- Joins the front and rear shells of a fan duct's cowl from behind, and keeps their seam flush.
- Shells: 2 mm ASA, butted at the duct's widest section, where their inside radius is 288 mm. From the seam both lean inward at 3°, then more steeply from about 7 mm on the rear shell and 11 mm on the front one.
- Two frame tubes pass through the seam in 52 mm round notches, whose middles are 86° apart.
- Each shell weighs about 1 kg; landings at 2.5 g.
- 0 to 35 °C. ASA grows about 72 millionths per kelvin more than aluminium.
- At least 15 mm is free inside the shells.
- Ten a year.

Two 2 mm edges give almost no area to bond, so a strip behind them makes a lap joint. It is 24 mm wide, 12 mm on each shell.

The shells lean away from the seam, which limits the radius. I roll the strip to 287.2 mm outside. That leaves 0.8 mm for adhesive at the seam and about 0.1 mm at the strip's edges.

It covers 256° and leaves the rest open. The two notches and the seam between them take up 96°, so each end stops about 19 mm short of one.

The notches themselves take up only about 10° each. With this strip alone, about 380 mm of seam between them would have nothing behind it, and there the shells would be neither lapped nor kept flush. So a short strip is bonded behind that stretch. The tubes part it from the long one, so it is a separate piece, and I have it cut from a further copy of this strip, which gives it the same section and radius. It covers 68°, or about 340 mm, and it too ends about 19 mm short of each notch. One copy yields three short strips, so ten cowls a year take four copies more.

In the cold the shells pull against the strip. Over 20 K they shrink about 0.4 mm more in radius than aluminium would. An open strip only 0.91 mm thick bends easily, but it doesn't get shorter: the shells would shrink 1.8 mm more along the long one, and 0.5 mm more along the short one. An elastic adhesive gives a little near the ends, and elsewhere the strip keeps the ASA stretched by up to 0.14%. At a modulus of about 2,000 MPa that is some 3 MPa, which ASA bears easily.

The blank is a straight laser-cut strip of 5052, about 1,281 mm long. It is anodised so that the adhesive holds. The short strips are cut after that and deburred: only their ends are bare, and the adhesive doesn't need those.

CAD program (FreeCAD, mm):

```python
"""Cowl band. One end lies on -x; the duct's bar and strut pass through its gap."""

import FreeCAD as App
import Part
from FreeCAD import Vector

DUCT_R = 290
BAND_W, BAND_T, BAND_PLAY, BAND_ARC = 24, 0.91, 0.8, 256  # the strip behind the seam of the cowls
COVER_T = 2
BAND_R = DUCT_R - COVER_T - BAND_PLAY

# The short strip between the notches is cut from a copy of this one, to 68 degrees
profile = Part.Face(Part.makePolygon([
    Vector(BAND_R - BAND_T, 0, -BAND_W / 2),
    Vector(BAND_R - BAND_T, 0, BAND_W / 2),
    Vector(BAND_R, 0, BAND_W / 2),
    Vector(BAND_R, 0, -BAND_W / 2),
    Vector(BAND_R - BAND_T, 0, -BAND_W / 2),
]))
profile.rotate(Vector(0, 0, 0), Vector(0, 0, 1), 180 - BAND_ARC)
band = profile.revolve(Vector(0, 0, 0), Vector(0, 0, 1), BAND_ARC)

result = band
Part.show(result)
```
